A small charge pump on a shaft's tail feeds a hydraulic loop. This is its driven rotor, which runs inside a lobed ring. Datum: the shaft's axis.

- Ring: seven round lobes of 9 mm radius, on a 33 mm radius about a centre 3.6 mm off the datum. It turns in the same sense, at 6/7 of the speed.
- Pocket: 6.35 mm deep, between flat iron faces that seal the rotor's ends.
- Drive: a hardened coupler, 30 mm round with two flats 25.5 apart. It must slip in by hand and may float.
- Delivery: at least 6 cm³ a turn, at about 7 bar and up to 10.
- Up to 3,600 rpm, in oil.
- 6,000 a year.

Seven lobes in the ring call for six on the rotor. Its outline is the curve that the ring's lobes leave free, drawn 0.08 mm smaller for running play. Lobe tips lie at 27.5 mm and roots at 20.3, so at 6.29 mm wide it moves π(27.5² − 20.3²) × 6.29 = 6.8 cm³ a turn.

The width leaves 0.06 mm in the pocket. That gap sets most of the end leakage, so both faces are ground.

The hole repeats the coupler's shape with 0.2 mm of play, so the rotor finds its own place. At 10 bar it needs only 1.1 Nm, and 5 mm of wall stands between the hole and the lobe roots.

One outline along one axis suits pressing and sintering, which form lobes and drive hole together. Hardening to 55 HRC protects the lobes and the flats.

The model, in CadQuery:

```python
"""Inner rotor."""

import math

import cadquery as cq

LOBES = 6
ECCENTRIC = 3.6
LOBE_CIRCLE_R = 33
LOBE_R = 9
ROTOR_W = 6.35
ROTOR_GAP = 0.08
ROTOR_END_GAP = 0.06
COUPLER_HEAD = (30, 6.2)
COUPLER_FLATS = 25.5


def polar(length, angle):
    a = math.radians(angle)
    return cq.Vector(length * math.cos(a), length * math.sin(a), 0)


def rotor_point(angle):
    """On the curve that the outer rotor's lobes leave free: a trochoid, less their radius."""
    big, small = polar(LOBE_CIRCLE_R, angle), polar(ECCENTRIC, (LOBES + 1) * angle)
    return big + small - (big + small * (LOBES + 1)).normalized() * (LOBE_R + ROTOR_GAP)


def double_flat(d, across):
    r, y = d / 2, across / 2
    x = math.sqrt(r**2 - y**2)
    return (
        cq.Workplane("XY")
        .moveTo(x, -y)
        .threePointArc((r, 0), (x, y))
        .lineTo(-x, y)
        .threePointArc((-r, 0), (-x, -y))
        .close()
    )


start = rotor_point(0)
outline = cq.Workplane("XY").moveTo(start.x, start.y)
for angle in range(0, 360, 5):
    outline = outline.threePointArc(rotor_point(angle + 2.5), rotor_point(angle + 5))

rotor = outline.close().extrude(ROTOR_W - ROTOR_END_GAP)
rotor = rotor.cut(double_flat(COUPLER_HEAD[0] + 0.2, COUPLER_FLATS + 0.2).extrude(ROTOR_W))

result = rotor
```
